This toothed roller pulls cover film off component tape, gripping it in mesh with a 26-tooth roller, module 0.8, whose centre is 32 mm away and whose teeth are 6.7 mm wide. It turns on a one-way clutch with a knurled shell, 10 mm across and 6 long. Along the axis it has 8.8 mm between a swinging arm behind and a fixed washer in front, and needs about 0.3 mm of play; only its hub may touch the arm. A guard lies 23.5 mm from the axis. Film pull reaches 4 N and the rollers are pressed together with about 12 N. The film must not wander off at the front. Indoors, dry, wiped with alcohol; 3,000 a year.

The centre distance sets the tooth count: 2 x 32/0.8 = 80 teeth in the pair, so 54 here, on a 43.2 mm pitch circle. Light load, dry running and alcohol suit acetal, and at 3,000 a year a mould costs less than cutting 54 teeth each time.

The teeth are 7 long. A flange 46 across and 1 thick closes the front, keeps the film on and clears the guard by 0.5. The other roller's teeth run under it.

A solid disc would sink and pull the teeth out of round, so I core it from behind with 1 degree of draft. That leaves a 2.3 web, a hub wall of about 2.3 and a rim of about 1.8 under the teeth. The bore is 9.8 and grips the knurled shell. The hub stands 0.5 out behind, so only a small ring rubs on the arm. The gate is on the flange, away from the tooth flanks.

The part in CadQuery (millimetres):

```python
"""Peel roller."""

from math import acos, cos, degrees, pi, radians, sin, tan
import cadquery as cq

T = 1.5  # levers and links
MODULE = 0.8
PEEL_TEETH = 54
CLUTCH_D = 10
ROLLER_L = 8
FOOT_L = 2
THRUST_L = FOOT_L - T  # a roller's hub stands out so far behind, and runs on its arm or lever
CLUTCH_SEAT = CLUTCH_D - 0.2  # grips the knurled cup


def polar(r, angle):
    return r * cos(radians(angle)), r * sin(radians(angle))


def gear(teeth):
    """20 degree involute teeth, each flank one arc, with 0.08 of backlash in the pair."""
    r = MODULE * teeth / 2
    involute = lambda at_r: tan(a := acos(min(1, r * cos(radians(20)) / at_r))) - a
    flank = [(q, degrees((pi * MODULE / 4 - 0.02) / r + involute(r) - involute(q))) for q in (r - 1.25 * MODULE, r, r + MODULE)]
    outline = cq.Workplane("XY")
    for k in range(teeth):
        rise, fall = ([polar(q, 360 * k / teeth + side * a) for q, a in flank] for side in (-1, 1))
        outline = outline.lineTo(*rise[0]) if k else outline.moveTo(*rise[0])
        outline = outline.threePointArc(rise[1], rise[2]).lineTo(*fall[2]).threePointArc(fall[1], fall[0])
    return outline.close()


head = (
    cq.Workplane("XY", origin=(0, 0, ROLLER_L - 1))
    .circle(46 / 2)
    .extrude(1)
    .faces(">Z")
    .edges()
    .chamfer(0.3)
)
foot = cq.Workplane("XY").circle(15 / 2).extrude(-THRUST_L)

# cored from behind
floor = ROLLER_L - 2.3
spread = (floor + 1) * tan(radians(1))
core = (
    cq.Workplane("XZ")
    .polyline([
        (14.5 / 2, floor),
        (37.5 / 2, floor),
        (37.5 / 2 + spread, -1),
        (14.5 / 2 - spread, -1),
    ])
    .close()
    .revolve(360, (0, 0), (0, 1))
    .faces(">Z")
    .edges()
    .fillet(0.6)
)

result = (
    gear(PEEL_TEETH)
    .extrude(ROLLER_L - 1)
    .union(head)
    .union(foot)
    .cut(core)
    .faces(">Z")
    .workplane(origin=(0, 0, ROLLER_L))
    .hole(CLUTCH_SEAT)
)
```
